The wrapper's steering handle springs upright when it is let go and lands on a polyurethane buffer. Design what carries that buffer.

It goes on an upright steel plate, 6 mm thick and 50 mm wide. Taking the plate's front face and top edge as zero, the middle of the buffer's base must lie 11 mm ahead and 16.6 mm down, facing forward and 15° downward, because that is square to the handle's tube where they meet. The plate reaches 67 mm down. The buffer is 25 mm across and 20 mm long, with an M8 stud 8 mm long, and it must be replaceable.

The handle arrives with 5 J and presses the buffer in by about 4 mm, so reckon with 2.5 kN at the peak. 300 a year.

Bending a tab to 15° would leave a springy seat just where the blow comes. A short solid stub carries it in plain compression: 2.5 kN on a 25 mm bar with an 8 mm hole is about 6 MPa.

The stub is sawn from 25 mm round S235, the buffer's own diameter, so the whole base is supported. One end is square for the buffer and the other is mitred at 15° to lie flat on the plate; the saw makes the angle, so no fixture has to hold it. Along its axis it is 11.4 mm long. Its foot ends 0.7 mm below the plate's top edge, so the weld runs round its sides and underside.

An M8 thread runs right through. It is longer than the 8 mm stud, so the buffer screws down to its base and a worn one screws out by hand. The stub is powder coated with the steering bracket.

The model, in CadQuery:

```python
"""Buffer seat. Mitred to lie on the upright plate, so that the buffer on its face at z = 0 stands square to the handle's tube (the tiller).

The origin is the middle of the buffer's base, not the plate's top edge; z runs out toward the handle, and the short side, at +x, goes underneath.
"""

import math
import cadquery as cq


def sin(angle):
    return math.sin(math.radians(angle))


def cos(angle):
    return math.cos(math.radians(angle))


CHEEK_X = (-173, 64)
TILLER_CENTRE = (393, 335)
TILLER_R = 630
TILLER_H = 25
TILLER_BUFFER, TILLER_BUFFER_ANGLE = (25, 20), -15

BUFFER_FACE_R = math.sqrt((TILLER_R - TILLER_H / 2) ** 2 - (TILLER_BUFFER[0] / 2) ** 2)  # from the centre of the tiller's curve
BUFFER_SEAT_L = BUFFER_FACE_R - TILLER_BUFFER[1] - (TILLER_CENTRE[0] - CHEEK_X[0]) / cos(TILLER_BUFFER_ANGLE)

mitre = cq.Plane(
    origin=(0, 0, -BUFFER_SEAT_L),
    xDir=(0, 1, 0),
    normal=(sin(TILLER_BUFFER_ANGLE), 0, cos(TILLER_BUFFER_ANGLE)),
)
waste = cq.Workplane(mitre).rect(2 * TILLER_BUFFER[0], 2 * TILLER_BUFFER[0]).extrude(-2 * BUFFER_SEAT_L)

result = (
    cq.Workplane("XY")
    .circle(TILLER_BUFFER[0] / 2)
    .circle(8 / 2)
    .extrude(-2 * BUFFER_SEAT_L)
    .cut(waste)
)
```
